Three hand screws lock a folding music stand, and one design must serve all three places. Two sit in M4 × 0.7 holes 6 mm long and press on a round steel section 7.25 mm behind the boss face. The third sits in an 8 mm long hole and enters a 90° countersunk seat, 2.5 mm at its bottom and 3.7 mm at the surface, reaching 8.75 mm behind its boss face. The plated holes have a pitch diameter of 3.65 mm. Fingers must reach 0.5 N m without tools. When the stand is closed, two of the screws are parallel and 28 mm apart, and their handles must pass. The shop's thread roller takes no stock under 3.6 mm. Hands are often damp. With three to a stand, 90,000 are needed a year.

At 90,000 a year the cheapest handle is the screw's own wire. I cut 3.6 mm C10C wire, the thinnest the roller takes, roll the thread and bend the rest into a closed loop. Plated with nickel, the thread measures 3.62 mm on the pitch diameter and runs in the 3.65 mm holes.

The deepest place takes 8.75 mm, so the thread is 9.5 mm long on an 11.5 mm straight shank. That keeps the bend outside every boss.

The tip is a 2.5 mm flat with 45° flanks. The flat bears on the round sections, and the flanks fit the 90° seat.

The loop is 20.5 mm wide. Its two sides are 16.9 mm apart between wire centres, so at 0.5 N m each finger pushes with about 30 N. Two loops 28 mm apart clear by over 7 mm. The wire's end is laid back along the shank, so no cut end sticks out.

CAD program (FreeCAD, mm):

```python
"""Thumb screw. Tip at the origin, shank along x."""

from math import cos, radians, sin
import FreeCAD as App
import Part
from FreeCAD import Vector


def sind(angle): return sin(radians(angle))


def cosd(angle): return cos(radians(angle))


def polar(length, angle): return Vector(length * cosd(angle), length * sind(angle), 0)


SCREW_M = 4
SHANK = 11.5
THREAD_L = 9.5
WIRE = 3.6                                  # the loop is as thick as the wire that the thread is rolled on
TIP_D = 2.5
LOOP_W, LOOP_R, NECK_R, NECK_ANGLE, LOOP_TAIL = 20.5, 5, 4, 60, 0.8
LOOP_BACK = LOOP_W - WIRE - 2 * LOOP_R
LOOP_SIDE = ((LOOP_W - WIRE) / 2 - (NECK_R + LOOP_R) * (1 - cosd(NECK_ANGLE))) / sind(NECK_ANGLE)
LOOP = [(SHANK - THREAD_L, NECK_ANGLE, NECK_R), (LOOP_SIDE, -90 - NECK_ANGLE, LOOP_R),
        (LOOP_BACK, -90 - NECK_ANGLE, LOOP_R),
        (0.2, NECK_ANGLE, NECK_R)]          # feed, bend, radius; the last lays the wire's end along the shank

# the bare wire starts where the thread ends
start = Vector(THREAD_L, 0, 0)
profile = Part.Wire(Part.makeCircle(WIRE / 2, start, Vector(1, 0, 0)))

edges = []
point = start
heading = 0
for feed, angle, radius in LOOP:
    bend = point + polar(feed, heading)
    middle = bend + polar(2 * radius * sind(abs(angle) / 4), heading + angle / 4)
    end = bend + polar(2 * radius * sind(abs(angle) / 2), heading + angle / 2)
    edges.append(Part.LineSegment(point, bend).toShape())
    edges.append(Part.Arc(bend, middle, end).toShape())
    point = end
    heading += angle
tail = point + polar(LOOP_TAIL, heading)
edges.append(Part.LineSegment(point, tail).toShape())
path = Part.Wire(edges)

wire = path.makePipeShell([profile], True, False, 1)
tail_face = min(wire.Faces, key=lambda face: face.CenterOfMass.distanceToPoint(tail))
wire = wire.makeChamfer((WIRE - TIP_D) / 2, tail_face.Edges)

thread = Part.Face(Part.makePolygon([
    Vector(0, 0, 0),
    Vector(THREAD_L, 0, 0),
    Vector(THREAD_L, SCREW_M / 2, 0),
    Vector((SCREW_M - TIP_D) / 2, SCREW_M / 2, 0),
    Vector(0, TIP_D / 2, 0),
    Vector(0, 0, 0),
])).revolve(Vector(0, 0, 0), Vector(1, 0, 0), 360)

result = wire.fuse(thread)
Part.show(result)
```
